This piece joins the output of a robot's roll reducer to the forearm, and carries a drive shaft that passes through both. Measure from the reducer's output face, forward positive.

- Reducer: Ø120 output, eight M8 threads on Ø84. Its fixed case ends 7 behind the face.
- Forearm: seats at 50, with a Ø112 spigot 4 long, twelve M8 screws on Ø136 and one Ø8 pin at radius 68
- Shaft: Ø25, in a 6005 bearing (47 × 12) whose front face is at 24. The bearing locates the shaft lengthwise, under a retainer with four M4 screws on Ø57.
- A 25 × 40 × 7 seal behind the bearing keeps the reducer's grease in.
- A Ø4 gauge hole in the rim marks zero.
- Loads: 660 N·m of torque, 2,000 N·m of tilt
- Weight here loads the arm's main axes.
- Yearly need: 600

Torque and tilt pass from one screw ring to the other, so the part is a cup: a 24 mm floor on the reducer and a rim out to the forearm. It is turned from 6061-T6 and weighs about 1.7 kg, where steel would weigh 5.

Eight M8 screws of class 12.9 at about 24 kN each, with friction of 0.15 on a 42 mm radius, hold 1.2 kN·m, nearly twice the torque. A tilt of 2 kN·m adds about 12 kN to the worst of them, half its preload. Under bare heads, though, the floor can't keep that preload: a 13 mm head round a 9 mm hole presses on it with about 350 MPa, and 6061-T6 yields at about 275. So each of the eight screws has a hardened steel washer, 8.4 × 15 × 1.6, under its head, which brings the pressure down to about 210 MPa. The washers stay 1 mm clear of a Ø67 retainer, and screws 35 long still reach 9 mm into the reducer.

From the reducer's face forward the bores only widen: 34, 40 for the seal, 47 for the bearing, 106, then 112 for the forearm's spigot. All can be turned from the open end in one chucking, which keeps shaft and forearm on one axis. The rim is Ø150, so the M8 threads, 20 mm deep, keep 3 mm of metal outside them. Behind the floor, a 5 mm lip centres the hub on the reducer and stays 2 mm clear of its case.

The part in CadQuery (millimetres):

```python
"""Forearm hub. z runs forward along the shaft; the reducer's output face, the brief's zero, is at z = 250."""

import math
import cadquery as cq

LEAD = 0.5  # lead-in chamfer
PITCH = {4: 0.7, 8: 1.25}
CLEAR = {8: 9}
DRILL_POINT, JIG_POINT = 140, 118
HUB_X = 245
J4_OUTPUT = 250
COLLAR_X = 300
COLLAR_D = 150


def spin(points):
    """Revolves a section of (diameter, height) points about the z axis."""
    return (
        cq.Workplane("XZ")
        .polyline([(d / 2, z) for d, z in points])
        .close()
        .revolve(360, (0, 0, 0), (0, 1, 0))
        .solids()
    )


def tap(m, depth):
    """A threaded hole of size m, down from the origin."""
    d = round(m - PITCH[m] + 0.01, 1)
    drilled = depth + 2.5 * PITCH[m]
    tip = d / 2 / math.tan(math.radians(DRILL_POINT / 2))
    return spin([(0, 0), (m, 0), (m, -depth), (d, -depth), (d, -drilled), (0, -drilled - tip)])


def ream(m, depth):
    """A hole reamed to m in a jig, down from the origin; it ends in the metal."""
    d = m - 0.2
    tip = d / 2 / math.tan(math.radians(JIG_POINT / 2))
    return spin([(0, 0), (m, 0), (m, -depth), (d, -depth), (0, -depth - tip)])


def ring(hole, level, d, count, start):
    """Copies of a hole on a bolt circle."""
    return (
        cq.Workplane("XY", origin=(0, 0, level))
        .polarArray(d / 2, start, 360, count)
        .eachpoint(lambda loc: hole.val().moved(loc), True)
    )


BEARING_BORE = 47  # 6005
HUB_SEAL, HUB_BEARING, HUB_FLOOR = 252, 262, 274

# Turned section, all outer corners chamfered
result = spin([
    (COLLAR_D - 2 * LEAD, HUB_X),
    (COLLAR_D, HUB_X + LEAD),
    (COLLAR_D, COLLAR_X - LEAD),
    (COLLAR_D - 2 * LEAD, COLLAR_X),
    (112 + 2 * LEAD, COLLAR_X),
    (112, COLLAR_X - LEAD),
    (112, COLLAR_X - 5),
    (106 + 2 * LEAD, COLLAR_X - 5),
    (106, COLLAR_X - 5 - LEAD),
    (106, HUB_FLOOR),
    (BEARING_BORE + 2 * LEAD, HUB_FLOOR),
    (BEARING_BORE, HUB_FLOOR - LEAD),
    (BEARING_BORE, HUB_BEARING),
    (40 + 2 * LEAD, HUB_BEARING),
    (40, HUB_BEARING - LEAD),
    (40, HUB_SEAL),
    (34 + 2 * LEAD, HUB_SEAL),
    (34, HUB_SEAL - LEAD),
    (34, J4_OUTPUT + LEAD),
    (34 + 2 * LEAD, J4_OUTPUT),
    (120, J4_OUTPUT),
    (120, HUB_X + LEAD),
    (120 + 2 * LEAD, HUB_X),
])

# Carrier screws, with hardened washers 8.4 x 15 x 1.6 under the heads
result = result.cut(
    cq.Workplane("XY", origin=(0, 0, HUB_FLOOR))
    .polarArray(84 / 2, 22.5, 360, 8)
    .circle(CLEAR[8] / 2)
    .extrude(J4_OUTPUT - HUB_FLOOR)
)

# Collar threads and pin hole
result = result.cut(ring(tap(8, 20), COLLAR_X, 136, 12, 105))
result = result.cut(ream(8, 11).translate((0, 68, COLLAR_X)))

# Retainer threads
result = result.cut(ring(tap(4, 9), HUB_FLOOR, 57, 4, 45))

# J4 zero hole, takes the mastering gauge when the joint stands at zero
result = result.cut(
    ream(4, 5).rotate((0, 0, 0), (1, 0, 0), -90).translate((0, COLLAR_D / 2, HUB_BEARING))
)
```
